Design the piece that joins a leg's yoke to the flat back of its belt housing. The datum is that back face, on the leg's axis. The yoke's hub ends 7 mm in front of it; it is 36 mm round with two flats 32 mm apart, and has an M16 thread 34 mm deep in its end. The yoke must not turn on the joint. The housing offers a 40 mm recess, 3.5 mm deep, and four M6 threads on a 54 mm square; it is 70 mm wide, and nothing may stand deeper than the recess. In normal use the leg pulls or pushes with up to 8.3 kN, and a crash may push with 28 kN. Production is 360 a year.

The M16 screw has to come from the housing side, where there is only a shallow recess, so its head must lie flush. A countersunk screw does that. The plate is 9 mm thick, and a 3 mm pilot brings it to 12 mm. Less the 2 mm slot behind, that still holds the 8.3 mm deep countersink.

The pilot, 39.94 mm across, centres the foot in the 40 mm recess. On the other face a slot 32.1 mm wide and 2 mm deep takes the hub's flats, so the yoke cannot turn and loosen its screw.

C45 is chosen because all the leg's force crosses this thin plate. It is milled from flat bar as a 66 mm square with 6 mm corners, which leaves 2.7 mm outside the four M6 holes. In a peak pull each of those screws carries 8,300 / 4 = 2.1 kN.

The model, in FreeCAD:

```python
"""Fork foot."""

import FreeCAD as App
import Part
from FreeCAD import Vector

CLEAR = {3: 3.4, 4: 4.5, 5: 5.5, 6: 6.6, 8: 9.0, 10: 11.0}
SUNK_HEAD = {10: 22.4, 16: 33.6}  # ISO 10642
LEAD_IN = 0.5
SLIP = 0.06  # off a spigot
HUB_FLATS = 32
HUB_M = 16
FOOT_W, FOOT_R, FOOT_T, FOOT_PITCH = 66, 6, 9, 54
FOOT_SLOT, FOOT_PILOT_D, FOOT_PILOT = 2, 40, 3


def square(pitch, y=0):
    """Four places on a square."""
    return [(a * pitch / 2, y + b * pitch / 2) for b in (1, -1) for a in (1, -1)]


def drilled(shape, place, d, depth):
    """A hole down from a place."""
    return shape.cut(Part.makeCylinder(d / 2, depth, place - Vector(0, 0, depth)))


def chamfered(shape, place, d, depth, mouth=LEAD_IN):
    """A bore with a lead-in, or a countersunk hole."""
    shape = drilled(shape, place, d, depth)
    return shape.cut(Part.makeCone(d / 2, d / 2 + mouth, mouth, place - Vector(0, 0, mouth)))


FOOT_BORE, FOOT_SLOT_W = HUB_M + 1, HUB_FLATS + 0.1

foot = Part.makeBox(FOOT_W, FOOT_W, FOOT_T, Vector(-FOOT_W / 2, -FOOT_W / 2, -FOOT_T))
corners = [e for e in foot.Edges if abs(e.CenterOfMass.z + FOOT_T / 2) < 1e-6]
foot = foot.makeFillet(FOOT_R, corners)

pilot = Part.makeCylinder((FOOT_PILOT_D - SLIP) / 2, FOOT_PILOT)
rim = [e for e in pilot.Edges if abs(e.CenterOfMass.z - FOOT_PILOT) < 1e-6]
foot = foot.fuse(pilot.makeChamfer(LEAD_IN, rim)).removeSplitter()

foot = foot.cut(
    Part.makeBox(FOOT_W, FOOT_SLOT_W, FOOT_SLOT, Vector(-FOOT_W / 2, -FOOT_SLOT_W / 2, -FOOT_T))
)
foot = chamfered(
    foot,
    Vector(0, 0, FOOT_PILOT),
    FOOT_BORE,
    FOOT_PILOT + FOOT_T,
    (SUNK_HEAD[HUB_M] - FOOT_BORE) / 2,
)
for x, y in square(FOOT_PITCH):
    foot = drilled(foot, Vector(x, y, 0), CLEAR[6], FOOT_T)

result = foot.removeSplitter()
Part.show(result)
```
